Under the flat frame of a racing quadcopter hangs a 47 g battery pack, 58 × 30 × 13 mm, which may swell by 1 mm in width and thickness; this part holds it, and lets the pilot change it from the tail without tools. It fixes to the frame's underside with four M2 screws, heads 3.5 mm across and 1.3 high, at (-19, ±8) and (41, ±7) mm from the rotors' middle, x toward the tail; the pack's middle belongs at x = 1 for balance, more screw heads protrude at (-32, ±9.2), (±18, 0) and (0, ±18), a 0.8 mm cable tie crosses at x = 31, and a USB plug must pass up through the middle when the pack is out. A crash presses the pack down with 25 N or tailward with 41 N, and 200 parts are made a year.

Holding and releasing the pack without tools calls for springs, and at 200 a year a mould doesn't pay. Printed PA12 makes walls, latch and springs in one piece. It is printed lying flat, so that the springs bend along their layers.

The room is 59.5 × 31.2 × 14.2 mm. Two leaves in the roof press the pack down, and rails 1.5 mm deep keep it off the 1.3 mm screw heads. In front it stops on a bow 13 mm wide, which passes between the two heads at y = ±9.2.

Behind the pack stands a 3.2 mm catch on a tongue 3 mm thick, forked round the USB opening. Lowering it takes about 18 N and strains the tongue by about 1.5 × 3 × 3.2 / 30.75² = 1.5%. Under 41 N the tongue sees about 9 MPa. But this force acts 3.1 mm above the tongue's middle and bends it down: with 1700 MPa for PA12 and a mean 33 mm⁴ for the forked tongue, the catch sinks by 41 × 3.1 × 30.75² / (2 × 1700 × 33) = 1.1 mm of its 3.2, and by less than 2 mm even if it leans back without friction. At the floor's own 2 mm it would sink by 3 mm, and only friction would then keep the pack in. The extra millimetre lies below the floor, where the craft stands on it. It runs on 12 mm ahead of the tongue's root, past the USB opening, so that the thinner floor doesn't take the bending at the fork, and its front slopes to slide over the ground. Once the pack is pushed back by its front corners, notches in the side walls let finger and thumb draw it out.

The part in build123d (millimetres):

```python
"""Battery tray."""

import math
from build123d import *

M2_CLEAR = 2.2
FRONT_POST, REAR_POST = (-19, 8), (41, 7)
POSTS = [(x, side * y) for x, y in (FRONT_POST, REAR_POST) for side in (1, -1)]
PACK_L, PACK_W, PACK_H = 58, 30, 13  # flat 3S 550 mAh pack
PACK_END_PLAY, PACK_PLAY = 1.5, 1.2  # for the makes' spread and for swelling
PACK_X = 1  # the middle of the pack's room: there the craft balances between its rotors
STOP_X, CATCH_X = (PACK_X + way * (PACK_L + PACK_END_PLAY) / 2 for way in (-1, 1))
TRAY_REAR, TRAY_R, TRAY_CORNER, TRAY_WALL = 38.9, 3, 2.5, 1.2
TRAY_FRONT, TRAY_FLOOR, TRAY_ROOF, TRAY_FLOOR_R, TRAY_ROOF_R, SLIT = -22.2, 2, 1.6, 0.6, 1.5, 0.8
STOP_W, STOP_T = 13, 2.4  # a bow from floor to roof, under the nose and between the screw heads at y = ±9.2
TRAY_RAILS, TRAY_RAIL_H = (-12.6, 12.6), 1.5  # keep the pack off the screw heads
TRAY_W, TRAY_H = PACK_W + PACK_PLAY + 2 * TRAY_WALL, TRAY_FLOOR + PACK_H + PACK_PLAY + TRAY_RAIL_H + TRAY_ROOF
LATCH_ROOT = 0
LATCH_ROOT_HALF = 11
LATCH_TIP_HALF = 6
LATCH_T = 3  # at the floor's 2 mm, the pack would bend the catch down in a crash
LATCH_FOOT = (-12, -9)  # the extra thickness slopes down between these, ahead of the USB plug's way
CATCH_H, CATCH_CREST, CATCH_RAMP, CATCH_R = 3.2, 1.6, 30, 0.6
CATCH_END = CATCH_X + CATCH_CREST + CATCH_H / math.tan(math.radians(CATCH_RAMP))
LEAF_ROOT = 21
LEAF_CREST = -1
LEAF_TIP = 3
LEAF_Y = 8.2
LEAF_W = 6
LEAF_PRESS = 1.2
FINGER_NOTCH, TRAY_EAR = (11, 10), (43.8, 9.6, 2.4)
TRAY_VENT, TRAY_TIE_WINDOW, HEAD_PASS = (13, 9), (4.4, 17), 4.2
WINDOW_R = 2
STACK = 25.5
STACK_R = STACK / math.sqrt(2)
STACK_SCREWS = [(STACK_R, 0), (0, STACK_R), (-STACK_R, 0), (0, -STACK_R)]
CAP_TIE_X = 31


def mirrored(half):
    """A whole outline from the corners (x, y, radius) on one side of the x axis."""
    return half + [(x, -y, r) for x, y, r in reversed(half) if y]


def outline(corners):
    """A sketch through corners (x, y, radius), drawn anticlockwise."""
    if sum(a[0] * b[1] - a[1] * b[0] for a, b in zip(corners, corners[1:] + corners[:1])) < 0:
        corners = corners[::-1]
    points, bends = [Vector(x, y) for x, y, _ in corners], []
    for before, point, after, (*_, r) in zip(points[-1:] + points, points, points[1:] + points[:1], corners):
        back, on = (before - point).normalized(), (after - point).normalized()
        reach = r / math.tan(math.radians(back.get_angle(on) / 2))
        bends.append((point + back * reach, point + on * reach, -back, r))
    with BuildSketch() as shape:
        with BuildLine():
            for (start, end, way, r), following in zip(bends, bends[1:] + bends[:1]):
                if r:
                    TangentArc(start, end, tangent=way)
                Line(end, following[0])
        make_face()
    return shape.sketch


length, ceiling, inner = TRAY_REAR - TRAY_FRONT, TRAY_H - TRAY_ROOF, TRAY_W / 2 - TRAY_WALL
crest, leaf_low = TRAY_FLOOR + CATCH_H, TRAY_FLOOR + PACK_H - LEAF_PRESS
with BuildPart() as tray:
    with BuildSketch(Plane.YZ.offset(TRAY_FRONT)):
        with Locations((0, TRAY_H / 2)):
            RectangleRounded(TRAY_W, TRAY_H, TRAY_R)
        add(outline([(-inner, TRAY_FLOOR, TRAY_FLOOR_R), (inner, TRAY_FLOOR, TRAY_FLOOR_R), (inner, ceiling, TRAY_ROOF_R), (-inner, ceiling, TRAY_ROOF_R)]), mode=Mode.SUBTRACT)
        with Locations(*[(y, ceiling) for y in TRAY_RAILS]):
            Rectangle(TRAY_WALL, TRAY_RAIL_H, align=(Align.CENTER, Align.MAX))
    extrude(amount=length)
    extrude(outline(mirrored([(TRAY_FRONT, TRAY_W / 2, 0), (TRAY_REAR, TRAY_W / 2, TRAY_CORNER)])), TRAY_H, mode=Mode.INTERSECT)
    extrude(Plane.XY.offset(ceiling) * outline(mirrored([(TRAY_REAR, TRAY_EAR[1], 0), TRAY_EAR])), TRAY_ROOF)
    with BuildSketch(Plane.XZ):  # stop for the pack
        add(outline([(TRAY_FRONT, 0, 0), (TRAY_FRONT, TRAY_FLOOR, 0), (STOP_X, TRAY_FLOOR, TRAY_FLOOR_R), (STOP_X, ceiling, TRAY_ROOF_R), (TRAY_FRONT, ceiling, 0),
                     (TRAY_FRONT, TRAY_H, 0), (STOP_X - STOP_T, TRAY_H, TRAY_R), (STOP_X - STOP_T, 0, TRAY_R)]))
    extrude(amount=STOP_W / 2, both=True)
    with BuildSketch(Plane.XZ):  # pushed back by its front corners, the pack is pinched through these
        with Locations((TRAY_REAR, TRAY_FLOOR + (PACK_H + PACK_PLAY) / 2)):
            SlotOverall(2 * FINGER_NOTCH[0], FINGER_NOTCH[1])
    extrude(amount=TRAY_W, both=True, mode=Mode.SUBTRACT)
    latch_low = TRAY_FLOOR - LATCH_T
    foot = outline([(LATCH_FOOT[0], 0, 0), (LATCH_FOOT[1], latch_low, 0), (TRAY_REAR, latch_low, 0), (TRAY_REAR, 0, 0)])
    extrude(Plane.XZ * foot, LATCH_ROOT_HALF, both=True)  # thickens the latch from below; the next cut trims it to the tongue
    with BuildSketch(Plane.XY.offset(latch_low)):  # room round the latch, and ways for the USB plug and the front screws
        with Locations((LATCH_ROOT, 0)):
            Rectangle(length, 2 * (LATCH_ROOT_HALF + SLIT), align=(Align.MIN, Align.CENTER))
        add(outline(mirrored([(LATCH_ROOT, LATCH_ROOT_HALF, 0), (CATCH_X, LATCH_TIP_HALF, 0), (CATCH_END, LATCH_TIP_HALF, 0)])), mode=Mode.SUBTRACT)
        RectangleRounded(*TRAY_VENT, WINDOW_R)
        with Locations(*POSTS[:2]):
            Circle(HEAD_PASS / 2)
    extrude(amount=LATCH_T, mode=Mode.SUBTRACT)
    catch = outline([(CATCH_X, TRAY_FLOOR, 0), (CATCH_END, TRAY_FLOOR, 0), (CATCH_X + CATCH_CREST, crest, 2 * CATCH_R), (CATCH_X, crest, CATCH_R)])
    extrude(Plane.XZ * catch, LATCH_TIP_HALF, both=True)
    with BuildSketch(Plane.XY.offset(ceiling)):  # the roof is open over the leaves, and clears the stack screws' heads and the tie
        add(outline(mirrored([(-TRAY_VENT[0] / 2, TRAY_RAILS[1] - TRAY_WALL / 2, WINDOW_R), (LEAF_ROOT, TRAY_RAILS[1] - TRAY_WALL / 2, 0)])))
        with Locations(STACK_SCREWS[2]):
            Circle(HEAD_PASS / 2)
        with Locations(*POSTS):
            Circle(M2_CLEAR / 2 + 0.1)
        with Locations((CAP_TIE_X, 0)):
            RectangleRounded(*TRAY_TIE_WINDOW, 1)
    extrude(amount=TRAY_ROOF, mode=Mode.SUBTRACT)
    underside = [(LEAF_ROOT, ceiling, 0), (LEAF_CREST, leaf_low, 6), (LEAF_CREST - LEAF_TIP, leaf_low + 1, 0)]
    leaf = outline(underside + [(x, z + TRAY_ROOF, r) for x, z, r in reversed(underside)])
    for y in (LEAF_Y, -LEAF_Y):
        extrude(Plane.XZ.offset(y) * leaf, LEAF_W / 2, both=True)

result = tray.part
```
